- Passes 250 W from a cartridge heater into a removable hot plate on top of it. Datum: centre of the block's underside.
- Cartridge: 10 × 80 mm, loaded from +Y; it must come out when it fails.
- Hot plate: set by two 4 mm dowels, 12 mm long, at y = ±28, standing 4 mm proud.
- Four M4 screws at (±14.5, ±37.5) clamp the stack, 420 N each.
- The screws pass through heat-break tubes, 9.9 mm across, which stand on the housing. Their tops are at z = 11.5, and they lean as the block grows.
- −X side: cut-out on two M3, 24 mm apart, centred at y = 0, z = 8; thermocouple M6 × 10.
- An earth screw, M4, is needed.
- A lid surrounds the block with a window 45.6 × 91.6 mm.
- 160 °C; 20 needed yearly.

The block is milled from aluminium, 44 × 90 × 24 mm, which leaves 0.8 mm of air to the lid's window. The height stacks up from below: 3 mm of metal, the 10 mm heater bore, 2 mm of metal, and 9 mm for the dowel holes.

The bore is reamed, because an air gap would overheat the cartridge. A 5 mm hole runs on through the far end so that a dead heater can be driven out. An M4 set screw from above holds the cartridge near its mouth.

Each tube enters a 12 mm relief 10 mm deep and seats in a 10 mm socket 1.5 mm beyond it. Only the tube's end is located, so it can lean. The relief stays 3.5 mm from the heater bore. The thermocouple's hole ends 4 mm from the bore. The earth screw has the +X side to itself, and the surface stays bare for it.

CAD program (OpenSCAD, mm):

```openscad
// Heater block.

$fn = 96;
eps = 0.01;

// tap drills
CORE_3 = 2.5;
CORE_4 = 3.3;
CORE_6 = 5;
REAM_ROOM = 1;
REAM_STOCK = 0.2;
CLEAR_4 = 4.5;  // clearance hole
// two dowels set the platen on the heater block
PIN_D = 4;
PIN_L = 12;
PIN_PROUD = 4;
PIN_PITCH = 56;
PIN_PRESS = PIN_D - 0.02;
BLOCK_W = 44;
BLOCK_L = 90;
BLOCK_H = 24;
BLOCK_GAP = 3;
BARRIER_L = 16;
BARRIER_X = 14.5;
BARRIER_Y = 37.5;
// locate the barriers' ends in housing and block
SOCKET_D = 10;
SOCKET_DEPTH = 1.5;
// lets a barrier lean as the block grows
RELIEF_D = 12;
RELIEF_DEPTH = BARRIER_L - 2 * SOCKET_DEPTH - BLOCK_GAP;
// H7 bore for the cartridge
HEATER_D = 10;
HEATER_L = 80;
HEATER_Z = 8;
KNOCK_OUT = 5;  // to drive a dead cartridge out
SET_SCREW_Y = 40;
SENSOR_Y = -24;
SENSOR_Z = 6;
SENSOR_TAP = 11.5;
SENSOR_DRILL = 13;
CUTOUT_Z = 8;
CUTOUT_PITCH = 24;
CUTOUT_TAP = 5;
CUTOUT_DRILL = 6.5;
// the block's earth screw
BOND_Y = -16;
BOND_Z = 8;
BOND_TAP = 7.2;
BOND_DRILL = 9.5;
SENSOR_M = 6;

PLATEN_SCREWS = [for (x = [-1, 1], y = [-1, 1]) [x * BARRIER_X, y * BARRIER_Y]];
PINS = [for (side = [-1, 1]) [0, side * PIN_PITCH / 2]];
CUTOUT_SCREWS = [for (side = [-1, 1]) [CUTOUT_Z, side * CUTOUT_PITCH / 2]];

// goes down from z = 0
module hole(d, depth) {
    translate([0, 0, -depth])
        cylinder(d = d, h = depth + eps);
}

module tapped_hole(d, tap, core, drill) {
    hole(d, tap);
    hole(core, drill);
}

module platen_screw() {
    hole(CLEAR_4, BLOCK_H + eps);
    hole(SOCKET_D, RELIEF_DEPTH + SOCKET_DEPTH);
    hole(RELIEF_D, RELIEF_DEPTH);
}

module heater_bore() {
    ream_d = HEATER_D - REAM_STOCK;
    tip = ream_d / 2 / tan(140 / 2);

    hole(HEATER_D, HEATER_L);
    hole(ream_d, HEATER_L + REAM_ROOM);
    translate([0, 0, -HEATER_L - REAM_ROOM - tip])
        cylinder(d1 = 0, d2 = ream_d, h = tip + eps);
    hole(KNOCK_OUT, BLOCK_L + eps);
}

// its x points up
module block_left() {
    translate([-BLOCK_W / 2, 0, 0])
        rotate([0, -90, 0])
            children();
}

module bond_seat() {
    translate([BLOCK_W / 2, BOND_Y, BOND_Z])
        rotate([0, 90, 0])
            children();
}

difference() {
    translate([-BLOCK_W / 2, -BLOCK_L / 2, 0])
        cube([BLOCK_W, BLOCK_L, BLOCK_H]);

    for (p = PLATEN_SCREWS)
        translate(p)
            rotate([180, 0, 0])
                platen_screw();

    translate([0, 0, BLOCK_H]) {
        for (p = PINS)
            translate(p) {
                hole(PIN_PRESS, PIN_L - PIN_PROUD);
                hole(PIN_D - REAM_STOCK, PIN_L - PIN_PROUD + REAM_ROOM);
            }
        translate([0, SET_SCREW_Y, 0])
            hole(4, BLOCK_H - HEATER_Z);
    }

    translate([0, BLOCK_L / 2, HEATER_Z])
        rotate([-90, 0, 0])
            heater_bore();

    block_left() {
        for (p = CUTOUT_SCREWS)
            translate(p)
                tapped_hole(3, CUTOUT_TAP, CORE_3, CUTOUT_DRILL);
        translate([SENSOR_Z, SENSOR_Y, 0])
            tapped_hole(SENSOR_M, SENSOR_TAP, CORE_6, SENSOR_DRILL);
    }

    bond_seat()
        tapped_hole(4, BOND_TAP, CORE_4, BOND_DRILL);
}
```
